Cables rise through the middle of a robot's turning joint, and this part keeps the gear oil off them. Take the base's joint face as zero. Below it is a recess of Ø110.1 mm, 6 mm deep; on it sits the reducer's fixed carrier, with a bore of Ø80 mm for the first 42 mm. Above that the reducer's input shaft spins, with a bore of Ø86 mm. The column turns ±185° round the part and has a lip seal for Ø80 mm between 279 and 289 mm. A plastic liner of Ø69.6 mm slides in from the top and rests there on a flange of Ø88 mm. We need 150 a year.

The part stands still while a seal turns on it, so it is turned from C45, with an outside of Ø79.96 mm. That slides into the carrier and leaves 3 mm to the spinning shaft. Turning alone leaves a fine spiral that can carry oil past the lip, so the seal's track, from 275 to 293 mm, is then ground without feed, to Ra 0.2 to 0.8 µm. It is turned 0.3 mm larger there and ground down to the same Ø79.96 mm, so that the carrier still passes over it. A bore of Ø70 mm takes the liner and leaves a 5 mm wall.

No screws are needed. A collar of Ø110 mm lies in the recess and is shut in when the reducer goes on. A collar of the full 6 mm that came out a little too thick would hold the carrier off the joint face, so it is made 5.8 to 5.9 mm thick, which leaves 0.1 to 0.2 mm of play under the carrier. An O-ring groove with a root of Ø76 mm, 10 to 13.3 mm above the joint face, seals inside the carrier's bore; 3 mm of wall remains under it. The tube ends at 305 mm, 16 mm past the lip seal, and its end has to lead the seal on. A 1 mm chamfer would start at Ø78 mm, where a lip for Ø80 mm can catch and fold, so the outside ends in a ramp 6 mm long that starts at Ø75.5 mm and rises at 20°. The end face keeps a flat 1.75 mm wide, on which the liner's flange rests.

The model, in build123d:

```python
"""Base cable tube."""

import math
from typing import NamedTuple
from build123d import *

class Reducer(NamedTuple):
    """A bought cycloidal reducer. Lengths count back from the output face."""
    name: str
    pins: int
    nose: float
    front: float
    flange: float
    plate: float
    disc: float
    cover: float
    carrier_r: float
    race_r: float
    case_r: float
    bolt_r: float
    flange_r: float
    bolts: int
    bolt: int
    posts: int
    post_r: float
    post_d: float
    reach: float
    tube_r: float = 0
    input_r: float = 0


def shaft_groove(r, z, cord):
    """The groove of an O-ring on a shaft, as its root and its two flanks."""
    return r - 0.8 * cord, z, z + 1.32 * cord


R1 = Reducer("hollow cycloidal reducer 630, 71:1, 22 kNm, with pin holes in its flange", 72, -10, 60, 35, 62, 22, 38, 215, 245, 272, 295, 315, 24, 16, 12, 180, 44, 214, 40, 66)
R6 = Reducer("hollow cycloidal reducer 310, 29:1, 4.6 kNm", 30, 16, 53, 20, 41, 15, 24, 98, 115, 131, 143, 155, 16, 10, 8, 80, 18, 125, 35, 52)
OUTPUT_1 = 340
MOTOR_1_FACE = 630
TUBE_COLLAR = 6
COLLAR_PLAY = 0.15  # the collar is made 5.8 to 5.9 thick, so that it can't hold the carrier off the joint face
TUBE_RAMP = (2.25, 6)  # leads the lip seal on: how far under the seal's radius it starts, and its length


def cable_tube(red, collar_r, length):
    return [(red.tube_r - 5, length, 1), (red.tube_r - TUBE_RAMP[0], length), (red.tube_r - 0.02, length - TUBE_RAMP[1]), (red.tube_r - 0.02, -COLLAR_PLAY), (collar_r, -COLLAR_PLAY, 0.5),
            (collar_r, -TUBE_COLLAR, 0.5), (red.tube_r - 5, -TUBE_COLLAR, 1)]


TUBE_1 = cable_tube(R1, 55, MOTOR_1_FACE - OUTPUT_1 + 15)  # the lip seal's track, from 275 to 293, is ground without feed to Ra 0.2 to 0.8
TUBE_GROOVES = {red: shaft_groove(red.tube_r, 10, 2.5) for red in (R1, R6)}


def chamfered(section):
    points = []
    for k, (r, z, *edge) in enumerate(section):
        for other in (section[k - 1], section[(k + 1) % len(section)]) if edge else [None]:
            share = edge[0] / math.dist(other[:2], (r, z)) if edge else 0
            points.append((r + (other[0] - r) * share, z + (other[1] - z) * share) if edge else (r, z))
    return points


def turned(section, at=(0, 0)):
    """A half section (radius, z, chamfer) revolved about z."""
    with BuildPart() as part:
        with BuildSketch(Plane.XZ):
            with BuildLine():
                Polyline(*chamfered(section), close=True)
            make_face()
        revolve(axis=Axis.Z)
    return Pos(*at) * part.part


def band(r0, r1, z0, z1, at=(0, 0)):
    return turned([(r0, z0), (r1, z0), (r1, z1), (r0, z1)], at)


def grooved(section, *grooves):
    with BuildPart() as part:
        add(turned(section))
        add([band(r, 200, z0, z1) for r, z0, z1 in grooves], mode=Mode.SUBTRACT)
    return part.part


result = grooved(TUBE_1, TUBE_GROOVES[R1])
```
